A ribbon and a thin servo lead hang down from a turning camera mount into a robot's hull, and a self-adhesive cable clamp with a 22 x 15 mm base must hold them above the plywood equipment tray. This part lifts the clamp over its neighbours, whose tops are up to 25 mm above the tray, in a gap 21.5 mm wide between a circuit board and a battery strap. The leads pull with a few newtons at most, and one piece is needed a year.

This is a pedestal, and its footprint can be the clamp's own, 22 x 15 mm. With the 15 mm side across the gap, 3 mm stay free at the strap and 3.5 mm at the board.

I make it 30 mm high. The leads then pass above the 25 mm neighbours and don't rub on their edges. A taller block would only add leverage at the glue joint. The clamp is 6 mm high and grips the leads at half its height, 33 mm above the tray. With 5 N there, the joint sees 5 x 33 = 165 Nmm on a 22 x 15 mm face, which wood glue holds with ease.

Planed spruce of 15 x 30 mm section gives the block with a single saw cut, 22 mm along the strip. It needs no holes, because tray and clamp are both stuck to it. The planed top is smooth enough for the clamp's adhesive.

CAD program (FreeCAD, mm):

```python
"""Clamp block, centred on the origin. Z is up, the tray's top is at Z = -15, and X runs across the gap."""

import FreeCAD as App
import Part
from FreeCAD import Vector

BATTEN = 15  # the spruce strip's thickness: the block's width across the gap
DOUBLER = 30  # the strip's width, which stands upright: the block's height
CLAMP = (22, BATTEN, 6)

start = -CLAMP[0] / 2
end = CLAMP[0] / 2
width = DOUBLER

strip = Part.makeBox(BATTEN, end - start, width, Vector(-BATTEN / 2, start, -width / 2))

result = strip
Part.show(result)
```
